A pan-tilt camera looks out of an open bay in the hood of a fire robot. Its seat also has to close the hull, because the deck below has a 100 mm opening for the cable and for a hand with a key. One per robot, 60 a year.

Datum: x forward from mid-wheelbase, y from the centre plane, z from the ground.
- Deck at z 590. Bay walls: inner faces at y ±116.5, rear wall's front face at x 378. The bay is open in front, at x 521.
- Camera: 2 kg, base 110 mm, axis at x 455, y 0. It sits on a flat gasket (56 mm bore, 106 mm outside) at z 640.
- Four M5 screws from below on an 80 mm circle, at 45° to the x axis. Two cables leave through the middle, 7 and 3 mm thick.
- Shocks of 5 g. Spray, soot and washing down from all sides.

Seat and front wall come from one piece: a 3 mm S235 sheet with a single bend. The top is 143 mm deep and reaches the bay's rear wall. The front lip drops 50 mm to the deck. Rear wall and side walls close the other three sides, so once the seams are welded the deck's opening lies inside a dry box.

It is 233 mm wide, to fit between the side walls. There are four 5.5 mm holes for the camera's screws and one of 24 mm for the cables. That hole lies well inside the gasket's 56 mm bore, so the gasket seals it.

At 5 g the camera weighs 98 N. Over a 233 mm span that bends the top with 5.7 N m. Through the middle hole 119 mm of width remain, so the stress is about 32 MPa, even without help from lip and rear seam. The cut edges are broken in the tumbler.

The model, in FreeCAD:

```python
"""Camera shelf."""

from math import cos, radians, sin

import FreeCAD as App
import Part
from FreeCAD import Vector

SHEET_T = 3
DECK_Z = 590
HOOD_X0 = 375
HOOD_X1 = 521
DIVIDER_Y = 118
CAMERA_X = 455
SHELF_Z = 640
CAMERA_PCD = 80
HALF_WIDTH = DIVIDER_Y - SHEET_T / 2
BEND_R = SHEET_T  # inside radius


def polar(r, angle):
    return r * cos(radians(angle)), r * sin(radians(angle))


def circle_of(pcd, count, first=0):
    return [polar(pcd / 2, first + k * 360 / count) for k in range(count)]


def point(x, z):
    """A point of the section, on the shelf's -y side."""
    return Vector(x, -HALF_WIDTH, z)


def bend(r):
    """The start, middle and end of a quarter turn about the bend's axis."""
    x, z = HOOD_X1 - SHEET_T - BEND_R, SHELF_Z - SHEET_T - BEND_R
    return [point(x + u, z + v) for u, v in (polar(r, a) for a in (0, 45, 90))]


def holes(d, starts, depth):
    """Cutters that go down from starts."""
    return [Part.makeCylinder(d / 2, depth, start, Vector(0, 0, -1)) for start in starts]


outer = bend(BEND_R + SHEET_T)
inner = bend(BEND_R)
lip_outer = point(HOOD_X1, DECK_Z)
lip_inner = point(HOOD_X1 - SHEET_T, DECK_Z)
back_top = point(HOOD_X0 + SHEET_T, SHELF_Z)
back_bottom = point(HOOD_X0 + SHEET_T, SHELF_Z - SHEET_T)

section = Part.Wire([
    Part.LineSegment(lip_outer, outer[0]).toShape(),
    Part.Arc(*outer).toShape(),
    Part.LineSegment(outer[2], back_top).toShape(),
    Part.LineSegment(back_top, back_bottom).toShape(),
    Part.LineSegment(back_bottom, inner[2]).toShape(),
    Part.Arc(*inner[::-1]).toShape(),
    Part.LineSegment(inner[0], lip_inner).toShape(),
    Part.LineSegment(lip_inner, lip_outer).toShape(),
])
shelf = Part.Face(section).extrude(Vector(0, 2 * HALF_WIDTH, 0))

cutters = holes(5.5, [Vector(CAMERA_X + u, v, SHELF_Z) for u, v in circle_of(CAMERA_PCD, 4, 45)], SHEET_T)
cutters += holes(24, [Vector(CAMERA_X, 0, SHELF_Z)], SHEET_T)
shelf = shelf.cut(cutters)

result = shelf
Part.show(result)
```
